Design the tread for a robot's drive wheel. It stays on the hub for good.

The hub's rim is an aluminium cylinder, 184 mm in diameter and 50 mm wide, open at both side faces. It has three grooves round it, 5 mm wide and 2.5 mm deep, centred 10, 25 and 40 mm from one face. The lands between them are knurled. The axle runs 100 mm above the floor. Nothing may stand out past the rim's faces.

Each wheel carries 1 kN, at times 2.2 kN, at up to 1.6 m/s, and passes 110 N m at most. The robot often turns on the spot, so the wheel scrubs. Smooth, dry concrete, which mustn't be marked by loose rubber. Quantity: 400 a year.

The tread must grip, resist scrubbing and never leave the hub. TPU wears well and can be moulded straight onto the rim, with the hub as an insert. It flows into the three grooves and the knurl, so the hold doesn't rest on the bond alone. That bond is lightly used: 110 N m at a 92 mm radius is 1,200 N, spread over π × 184 × 50 = 28,900 mm², or 0.04 MPa.

The axle's height sets the diameter at 200 mm, so the tread is 8 mm thick in the middle. It falls to 6 mm at both edges in one arc. The crown keeps contact near the wheel's middle plane, which helps when the wheel pivots on the spot. It also lets the mould part at the largest diameter, with both halves drawing off freely.

The sides end flush with the rim's faces, where the mould shuts on metal.

CAD program (FreeCAD, mm):

```python
"""Tyre."""

import FreeCAD as App
import Part
from FreeCAD import Vector

WHEEL_D = 200
WHEEL_W = 50
HUB_D = 184
RIM_GROOVE = (5, 2.5)
RIM_GROOVES = (10, 25, 40)


def rim_grooves():
    """They key the tyre sideways; a knurl on the lands between them keys it against creep."""
    width, depth = RIM_GROOVE
    points = []
    for z in RIM_GROOVES:
        points += [
            Vector(HUB_D / 2, 0, z - width / 2),
            Vector(HUB_D / 2 - depth, 0, z - width / 2),
            Vector(HUB_D / 2 - depth, 0, z + width / 2),
            Vector(HUB_D / 2, 0, z + width / 2),
        ]
    return points


bottom = Vector(WHEEL_D / 2 - 2, 0, 0)
top = Vector(WHEEL_D / 2 - 2, 0, WHEEL_W)
tread = Part.Arc(bottom, Vector(WHEEL_D / 2, 0, WHEEL_W / 2), top).toShape()
rim = Part.makePolygon(
    [bottom, Vector(HUB_D / 2, 0, 0)] + rim_grooves() + [Vector(HUB_D / 2, 0, WHEEL_W), top]
)
profile = Part.Face(Part.Wire([tread] + rim.Edges))
tyre = profile.revolve(Vector(0, 0, 0), Vector(0, 0, 1), 360)

result = tyre
Part.show(result)
```
